- The magnet body of a motor's holding brake: it pulls a steel armature 0.2 mm towards it, against six springs, to free the shaft.
- Datum: the pole face z = 0, shaft axis. Angles from the dowel at 0°.
- Behind: a flat seat in a 68 mm bore at z = 17, with a 3 mm dowel standing 4 mm proud at radius 30.5.
- A 28 mm ball bearing must pass through the middle.
- Coil: 39.4 to 53.6 mm across, 13.3 mm long, potted; its two 1 mm leads leave at 195°.
- Springs: 4.5 mm diameter, 13.2 mm long when fitted, on a 61 mm circle at 45° and every 60°; 220 N together when pulled in.
- Three M3 screws pass on the same circle at 15°, 135° and 255°.
- Flat lead tubes, 13 x 5.5 mm, at radius 30.75, at 75° and 195°.
- Warm, dry, some dust. 3,000 a year.

Flux sets the sections. The 29 mm bore clears the bearing, and the coil room starts at 39 mm, so the inner pole has 534 mm². Pulling 220 N takes about 0.8 T there and 1.1 T through the 3.2 mm back, which low-carbon steel carries easily. 11SMnPb30 does that and machines quickly. The pot is turned to 67.9 mm across and 17 mm long, drilled and milled, then zinc plated.

Springs and screws share the outer pole. The spring pockets, 4.8 mm wide and 13 mm deep, keep about 1 mm of wall on both sides. Notches 14.5 mm wide let the lead tubes pass. Two would do, but three at 120° keep the pull even around the axis.

A 4 mm slot lets the coil's leads out into the notch at 195°. The dowel only sets the angle, so its hole is 3.4 mm like those for the screws, and the outside diameter does the centring.

CAD program (FreeCAD, mm):

```python
"""Brake pot."""

from math import cos, radians, sin

import FreeCAD as App
import Part
from FreeCAD import Vector

CLEARANCE = {2.5: 2.9, 3: 3.4, 4: 4.5}
BRAKE_SEAT_D = 68
WINDOW_R = 30.75
WINDOW_H = 5.5
REAR_BEARING = (12, 28, 8)
LEAD_ANGLE = 75  # the first lead tube
POT_L = 17
BRAKE_D = BRAKE_SEAT_D - 0.1
POT_BORE = REAR_BEARING[1] + 1
COIL_BORE, COIL_D, COIL_DEPTH, LEAD_SLOT_W, LEAD_SLOT_DEPTH = 39, 54, 13.8, 4, 5
NOTCH_FLOOR = WINDOW_R - WINDOW_H / 2
NOTCH_W = 14.5
NOTCH_CORNER = 3.5
BRAKE_PCD = 61
SPRINGS = 6
POCKET_D = 4.8
POCKET_DEPTH = 13
SMALL_EDGE = 0.3
DOWEL = (BRAKE_PCD / 2, 0)
Z_AXIS = Vector(0, 0, 1)


def polar(r, angle):
    return r * cos(radians(angle)), r * sin(radians(angle))


def circle_of(d, count, start):
    return [polar(d / 2, start + 360 * k / count) for k in range(count)]


SPACER_ANGLE = LEAD_ANGLE - 60
BRAKE_SCREWS = circle_of(BRAKE_PCD, 3, SPACER_ANGLE)
BRAKE_SPRINGS = circle_of(BRAKE_PCD, SPRINGS, LEAD_ANGLE - 30)
NOTCH_ANGLES = [LEAD_ANGLE + 120 * k for k in range(3)]
COIL_ANGLE = NOTCH_ANGLES[1]


def half_section(*corners):
    """A face through (radius, z) corners, to revolve about Z."""
    points = [Vector(r, 0, z) for r, z in corners]
    return Part.Face(Part.makePolygon(points + points[:1]))


def bush_section(bore, d, length, edge):
    """A ring with its four edges chamfered."""
    a, b = bore / 2, d / 2
    return half_section((a + edge, 0), (b - edge, 0), (b, edge), (b, length - edge), (b - edge, length), (a + edge, length), (a, length - edge), (a, edge))


def turned(shape, angle):
    return shape.rotated(Vector(0, 0, 0), Z_AXIS, angle)


def cylinders(places, d, length):
    return [Part.makeCylinder(d / 2, length, Vector(x, y, 0)) for x, y in places]


def lead_notches():
    notch = Part.makeBox(NOTCH_W, NOTCH_W, POT_L, Vector(NOTCH_FLOOR, -NOTCH_W / 2, 0))
    upright = [e for e in notch.Edges if e.BoundBox.ZLength > POT_L / 2]
    notch = notch.makeFillet(NOTCH_CORNER, upright)
    return [turned(notch, angle) for angle in NOTCH_ANGLES]


# The seam of the ring lies in the first notch
section = turned(bush_section(POT_BORE, BRAKE_D, POT_L, SMALL_EDGE), LEAD_ANGLE)
pot = section.revolve(Vector(0, 0, 0), Z_AXIS, 360)

# Coil room, and the ways of the leads
coil_room = Part.makeCylinder(COIL_D / 2, COIL_DEPTH).cut(Part.makeCylinder(COIL_BORE / 2, COIL_DEPTH))
pot = pot.cut(coil_room)
slot_l = BRAKE_D - COIL_D
lead_slot = Part.makeBox(slot_l, LEAD_SLOT_W, LEAD_SLOT_DEPTH, Vector(BRAKE_PCD / 2 - slot_l / 2, -LEAD_SLOT_W / 2, 0))
pot = pot.cut(turned(lead_slot, COIL_ANGLE))
for notch in lead_notches():
    pot = pot.cut(notch)

# Spring pockets, and holes for the screws and the dowel
pockets = cylinders(BRAKE_SPRINGS, POCKET_D, POCKET_DEPTH)
holes = cylinders([*BRAKE_SCREWS, DOWEL], CLEARANCE[3], POT_L)
for hole in pockets + holes:
    pot = pot.cut(hole)

result = pot.removeSplitter()
Part.show(result)
```
